At the bottom of its stroke, a printer's 8 kg carriage lands on two rubber buffers. I need whatever holds them up from the base plate.

The carriage's underside must stop 60 mm above the plate. The buffers are 25 mm in diameter and 20 mm high, with M6 studs 15 mm long that point down. They stand 42 mm apart, one on each side of a lift belt. The belt's face runs 12 mm from the line through their centres. The base plate is 10 mm thick and has two M6 threads on that same line, 82 mm apart and centred on the buffers.

In the worst case the carriage arrives at 0.8 m/s with the lift still pushing; allow 1.5 kN in all, straight down. Indoor use, 200 a year.

The height is settled at once: 60 mm less the 20 mm buffers leaves 40 mm. A solid block of that height takes the blow in plain compression, so I saw it from 20 × 40 mm 6061-T6 flat bar and only drill and tap it.

The 20 mm width leaves 2 mm between the block and the belt's face. The buffers overhang it by 2.5 mm on each side, but their studs stand in its middle. The length is 96 mm, which leaves 7 mm beyond the centre of each bolt hole.

Two 6.6 mm holes run through the full height at ±41 mm for long M6 bolts into the base plate. Between them, at ±21 mm, are two M6 threads 17 mm deep, so that the 15 mm studs don't bottom and the buffers seat on the block's face.

All holes point the same way, so one drilling jig serves.

The part in build123d (millimetres):

```python
"""Buffer block."""

from functools import cache
from build123d import *

CUT = Mode.SUBTRACT
PITCH = {3: 0.5, 4: 0.7, 5: 0.8, 6: 1, 8: 1.25}
CLEAR = {3: 3.4, 4: 4.5, 5: 5.5, 6: 6.6, 8: 9}
CORE = {3: 2.5, 4: 3.3, 5: 4.2, 6: 5, 8: 6.8}
BEARINGS = {"6002": (15, 20.4, 32, 9), "6902": (15, 19.2, 28, 7), "608": (8, 12.5, 22, 7), "625": (5, 8.5, 16, 5)}  # bore, inner ring, outside, width
POST_X = -70
IDLER_W = 21
IDLER_CHEEK_T = 12
LIFT_BUFFER_STUD = 15
BUFFER_BLOCK, BUFFER_BLOCK_BOLT = (20, 96, 40), 41
PLATE_IN = -100
ROLLER_BAR_T = 22
ROLLER_SPACER_L = POST_X - BEARINGS["608"][3] / 2 - PLATE_IN - ROLLER_BAR_T


def sunk(places, depth):
    return [place * Pos(0, 0, -depth) for place in places]


def rod(d, z0, z1, places=(Pos(),), mode=Mode.ADD):
    with Locations(*sunk(places, -(z0 + z1) / 2)):
        Cylinder(d / 2, abs(z1 - z0), mode=mode)


def drill(places, d, depth):
    rod(d, -depth, 0, places, CUT)


def tap(places, d, depth):
    """A blind thread, and the core hole that runs on under it."""
    drill(places, d, depth)
    drill(places, CORE[d], depth + round(3 * PITCH[d], 1))


IDLER_CHEEK_Y = IDLER_W / 2 + ROLLER_SPACER_L + IDLER_CHEEK_T / 2
BLOCK_BOLT_SEATS, BLOCK_BUFFER_SEATS = ([Pos(0, side * y, BUFFER_BLOCK[2]) for side in (-1, 1)] for y in (BUFFER_BLOCK_BOLT, IDLER_CHEEK_Y))


@cache
def make_buffer_block():
    with BuildPart() as block:
        Box(*BUFFER_BLOCK, align=(Align.CENTER, Align.CENTER, Align.MIN))
        drill(BLOCK_BOLT_SEATS, CLEAR[6], BUFFER_BLOCK[2])
        tap(BLOCK_BUFFER_SEATS, 6, LIFT_BUFFER_STUD + 2)
    return block.part


result = make_buffer_block()
```
